- Use: closes a service window in the connector plate at a robot's foot, and carries the small circuit board that holds the encoders' backup cell. The cell must be changed with the robot plugged in.
- Window: 90 by 70 mm, centred on the datum, in a 6 mm steel plate.
- Plug housings stand on both sides, their near edges 58 mm from the centre.
- Board: 84 by 64 mm, with four holes at 74 by 54 mm, on bought press-in standoffs of 4.2 mm diameter and 8 mm length.
- Load: the board's few grams, and a hand's pull.
- Dry hall, chips about.
- Yearly number: 12.

Putting the board on the lid means that the cell comes out with it on its lead, while both plugs stay in. The board passes the window with 3 mm to spare on every side.

The lid is a flat S235 plate, 112 by 98 by 3 mm. That overlaps the window by 11 mm at the sides and 14 mm above and below, and leaves 2 mm to each plug housing. Four M4 screws at 100 by 86 mm sit in the overlap, outside the window.

Four 4.2 mm holes take the standoffs, which are pressed in. The outline has 4 mm corners. It is cut from plate, drilled in a jig and painted. There is no gasket, so the lid keeps chips out but not water.

The part in CadQuery (millimetres):

```python
"""Battery lid. It brings the battery board out on its lead, so that the cell is changed with the arm plugged in."""

import cadquery as cq


def corners(width, height, x=0, y=0):
    return [(x + i * width / 2, y + j * height / 2) for i, j in ((-1, -1), (1, -1), (1, 1), (-1, 1))]


CLEARANCE = {3: 3.4, 4: 4.5, 5: 5.5, 6: 6.6, 8: 9, 10: 11, 12: 13.5, 16: 17.5, 20: 22, 24: 26}  # ISO 273 medium
STANDOFF = (4.2, 8)
BATTERY_BOARD_HOLES = corners(74, 54)
BATTERY_LID_SIZE = (112, 98)
BATTERY_LID_THICK = 3
BATTERY_LID_BOLTS = corners(100, 86)
BATTERY_LID_BOLT_SIZE = 4

result = (
    cq.Workplane("XY")
    .rect(*BATTERY_LID_SIZE)
    .extrude(BATTERY_LID_THICK)
    .edges("|Z")
    .fillet(4)
    .faces(">Z")
    .workplane(origin=(0, 0, BATTERY_LID_THICK))
    .pushPoints(BATTERY_LID_BOLTS)
    .hole(CLEARANCE[BATTERY_LID_BOLT_SIZE])
    .faces(">Z")
    .workplane(origin=(0, 0, BATTERY_LID_THICK))
    .pushPoints(BATTERY_BOARD_HOLES)
    .hole(STANDOFF[0])
)
```
